- Two cabinet doors, each a pan of 2 mm steel sheet, need a stiffener up the middle of the inner face.
- Each door is 1,420 mm high; one is 504 mm wide, the other 724 mm. The same stiffener should suit both.
- Stops lap the top and bottom 20 mm of a shut door. It meets them with its folded edges, so it spans its full 1,420 mm.
- Foam seals occupy the first 16 mm from the top and bottom edges. Keep off them.
- Load: a person leaning on the middle of the shut door with 300 N. It should give less than 10 mm there.
- Outdoors, with condensation on the inner face.
- 600 a year.

A flat bar would add weight before it added stiffness, so the metal should stand away from the skin. A hat section does that and offers two flat brims for spot welds.

The rib is 2 mm DC01, 80 mm wide over the brims and 17 mm high, with a crown about 46 mm wide. Its own second moment is about 9,500 mm⁴. Ignoring the skin's help, 300 N over 1,420 mm bends it 9.0 mm, within the 10 mm allowed, and stresses it to about 102 MPa.

A length of 1,280 mm leaves 54 mm to the seal at each end.

It is laser-cut and folded four times, and painted with the door. That paint doesn't reach the hollow behind the rib or the laps under its brims, where condensation would rust bare steel. Those faces of rib and skin need weld-through zinc primer before welding, and cavity wax, sprayed in at the rib's open ends, after painting. The side walls are short, so the folds need a narrow die.

The model, in CadQuery:

```python
"""Door rib. A hat section inside each door.

Drawn lying down: its length runs along y, centred on the origin, and its brims meet the door's skin at z = 0.
"""

import cadquery as cq

SHEET_T = 2
DOOR_RIB_L = 1280
DOOR_RIB_W = 80
DOOR_RIB_CROWN = 44
DOOR_RIB_H = 16

m, brim, crown = SHEET_T / 2, DOOR_RIB_W / 2, DOOR_RIB_CROWN / 2

rib = (
    cq.Workplane("XZ")
    .workplane(offset=-DOOR_RIB_L / 2)
    .polyline([
        (-brim, SHEET_T),
        (-crown - m, SHEET_T),
        (-crown - m, DOOR_RIB_H + m),
        (crown + m, DOOR_RIB_H + m),
        (crown + m, SHEET_T),
        (brim, SHEET_T),
        (brim, 0),
        (crown - m, 0),
        (crown - m, DOOR_RIB_H - m),
        (-crown + m, DOOR_RIB_H - m),
        (-crown + m, 0),
        (-brim, 0),
    ])
    .close()
    .extrude(DOOR_RIB_L)
)

# the inside radius of each bend is one thickness, the outside radius two
rib = rib.edges("|Y and (not (<Z or >Z or <X or >X))").fillet(SHEET_T)
rib = rib.edges("|Y and (<Z or >Z) and (not (<X or >X))").fillet(2 * SHEET_T)

result = rib
```
